Water must be kept out under a plastic lead hood on the side of a motor. Datum: the front edge of the hood, x aft; heights from the bracket's flat pad.

The hood's foot is 19 mm long and 29 wide, and its stops hold it 0.8 above the pad. The stops are 5 mm round, at x = 6.3, ±9.7 across. The pad, 30 to 30.6 wide, starts only at x = 2.5. In front of that the hood hangs over the stator, whose surface lies 0.6 lower in the middle, falls to 2.0 lower at 9 mm to each side, and rises again to 0.6 at the bolt ears beyond. Plug and cores pass a 12 × 7 mm window in the pad, centred at x = 14, long side across.

Oil mist and warmth are normal here; the yearly need is 50,000.

A flat gasket would seal on the pad and leave the overhang open, so this one is moulded, with a foot that fills the step. NBR stands oil mist and warmth.

The sheet is 1 mm thick; at the hood's stops it is squeezed to 0.8, a fifth. It reaches 0.7 mm past the hood all round, so a small shift still leaves the whole foot on rubber. That makes it 20.4 × 30.4 mm, about as wide as the pad.

For x below 2.5 the underside drops down to the stator and copies its outline: the crown in the middle, the channels, and the ears. It is moulded 0.2 mm too deep, so that it is pressed there too.

Two 5 mm holes let the stops through to bear on metal. The window matches the pad's, with 2.2 mm of rubber left behind it.

The part in CadQuery (millimetres):

```python
"""Hood gasket. Seals the hood on the pad; its foot fills the step down to the stator, where the hood overhangs."""

from math import sqrt
import cadquery as cq

BODY_R = 29.7
TIE_X, TIE_Y = 26.5, 13.5
EAR_R = BODY_R - TIE_X
CHANNEL_Y, CHANNEL_LIP = 9, 10
FRONT_L = 19.5
STATOR_L = 25
REAR_AT = FRONT_L + STATOR_L
HOOD_PAD_X = 30.3
WINDOW_W, WINDOW_L, WINDOW_Z, WINDOW_R = 12, 7, 11.5, 2.5
HOOD_AT = 42
HOOD_L = 19
HOOD_W = 29
HOOD_CORNERS = (1.8, 3.5)
HOOD_EDGE = 1.4
HOOD_SCREW_X = 6.3
HOOD_SCREW_Y = 9.7
HOOD_STOP_D = 5
HOOD_GASKET_T, HOOD_GASKET_SQUEEZE, HOOD_GASKET_RIM = 1, 0.2, 0.7
HOOD_HOLES = [(HOOD_SCREW_X, HOOD_SCREW_Y), (HOOD_SCREW_X, -HOOD_SCREW_Y)]


def hood_plan(grow, height):
    front, rear = (max(radius + grow, HOOD_EDGE) for radius in HOOD_CORNERS)
    return (
        cq.Workplane("XY")
        .center(HOOD_L / 2, 0)
        .rect(HOOD_L + 2 * grow, HOOD_W + 2 * grow)
        .extrude(height)
        .edges("|Z and <X")
        .fillet(front)
        .edges("|Z and >X")
        .fillet(rear)
    )


def foot_section():
    """Half the gap between the pad plane and the stator body, mirrored across the middle."""
    axis_z = -HOOD_PAD_X - HOOD_GASKET_SQUEEZE
    top = axis_z + BODY_R
    side = HOOD_W / 2 + HOOD_GASKET_RIM
    return (
        cq.Workplane("YZ", origin=(-HOOD_GASKET_RIM, 0, 0))
        .moveTo(0, top)
        .threePointArc(
            (CHANNEL_Y / 2, axis_z + sqrt(BODY_R**2 - (CHANNEL_Y / 2) ** 2)),
            (CHANNEL_Y, axis_z + sqrt(BODY_R**2 - CHANNEL_Y**2)),
        )
        .lineTo(CHANNEL_LIP, top)
        .lineTo(TIE_Y, top)
        .tangentArcPoint((side, axis_z + TIE_X + sqrt(EAR_R**2 - (side - TIE_Y) ** 2)), relative=False)
        .lineTo(side, 0)
        .lineTo(0, 0)
        .mirrorY()
    )


stops = cq.Workplane("XY").pushPoints(HOOD_HOLES).circle(HOOD_STOP_D / 2).extrude(HOOD_GASKET_T)
window = (
    cq.Workplane("XY")
    .center(REAR_AT + WINDOW_Z - HOOD_AT, 0)
    .rect(WINDOW_L, WINDOW_W)
    .extrude(HOOD_GASKET_T)
    .edges("|Z")
    .fillet(WINDOW_R)
)
foot = (
    foot_section()
    .extrude(REAR_AT - HOOD_AT + HOOD_GASKET_RIM)
    .intersect(hood_plan(HOOD_GASKET_RIM, TIE_X - HOOD_PAD_X))
)
gasket = hood_plan(HOOD_GASKET_RIM, HOOD_GASKET_T).cut(stops).cut(window).union(foot)

result = gasket
```
